- Post that carries one motor phase from a circuit board up to a place where a cable core can be hand-soldered. 6,000 a year.
- Datum: the board's top face.
- Board: 1.2 mm thick, plated hole 1.8 mm across; soldered from below.
- Above it is an aluminium floor from +2.7 to +6.2, with a 5 mm hole concentric with the post. At least 1 mm of resin must stand between them.
- Cable core: 16 AWG, 2.4 mm over its insulation, arriving level at +12.9.
- Current: 17 A, held.
- The floor is lowered over three posts at once, so they must stand stiff and straight. Afterwards all is potted in epoxy.

A loose wire would have to be fished through the floor's hole, so I make a rigid post that finds its own way up. It is 2.5 mm across, which leaves 1.25 mm of resin in the 5 mm hole.

The core needs something to hold on to while it is soldered. A neck 1.6 mm across and 2.5 mm long, centred at +12.9, lets the strands wrap round, and a 0.8 mm head keeps them from slipping off. That makes the post about 15 mm tall. Even the neck has 2 mm² for 17 A, over a very short length.

Below, a 1.6 mm tail goes through the board and stands 0.4 mm out for the solder, while the shoulder sits flat on the board and sets the post upright. Both ends are chamfered.

Brass C360 turns cleanly from rod at this size, with both ends cut close to the collet. Tin plating makes it take solder with an ordinary iron.

The model, in CadQuery:

```python
"""Terminal."""

import cadquery as cq

CAN_L = 48
LEAD_IN = 0.3
CABLE_AT = 7.5
CORE_D = 2.4  # 16 AWG
SHEET_PITCH = 0.36  # of the motor's steel sheets, stacked below the board
SHEETS = 75
STACK_L = SHEETS * SHEET_PITCH
STACK_Z = 11
COAT_T = 0.2  # epoxy coat on the end of that stack
CARRIER_H = 4.4  # from the coated stack up to the board's underside: 1.2 of resin lies between the motor's winding and the board
BOARD_T = 1.2
TERMINAL_D = 2.5
TERMINAL_TAIL = (1.6, BOARD_T + 0.4)  # across, long
TERMINAL_NECK = (1.6, 2.5)  # across, long: a core is wrapped round it and soldered
TERMINAL_HEAD = 0.8
STACK_TOP_Z = STACK_Z + STACK_L
CARRIER_Z = STACK_TOP_Z + COAT_T
BOARD_Z = CARRIER_Z + CARRIER_H
TERMINAL_Z = BOARD_Z + BOARD_T
CABLE_Z = CAN_L + CABLE_AT
NECK_Z = CABLE_Z + CORE_D / 2
TERMINAL_L = NECK_Z + TERMINAL_NECK[1] / 2 + TERMINAL_HEAD - TERMINAL_Z


def make_terminal():
    """z = 0 stands on the board."""
    tail = cq.Workplane("XY").circle(TERMINAL_TAIL[0] / 2).extrude(-TERMINAL_TAIL[1])
    neck = (
        cq.Workplane("XY")
        .workplane(offset=TERMINAL_L - TERMINAL_HEAD)
        .circle(TERMINAL_D)
        .circle(TERMINAL_NECK[0] / 2)
        .extrude(-TERMINAL_NECK[1])
    )
    return (
        cq.Workplane("XY")
        .circle(TERMINAL_D / 2)
        .extrude(TERMINAL_L)
        .union(tail)
        .faces("<Z or >Z")
        .edges()
        .chamfer(LEAD_IN)
        .cut(neck)
    )


result = make_terminal()
```
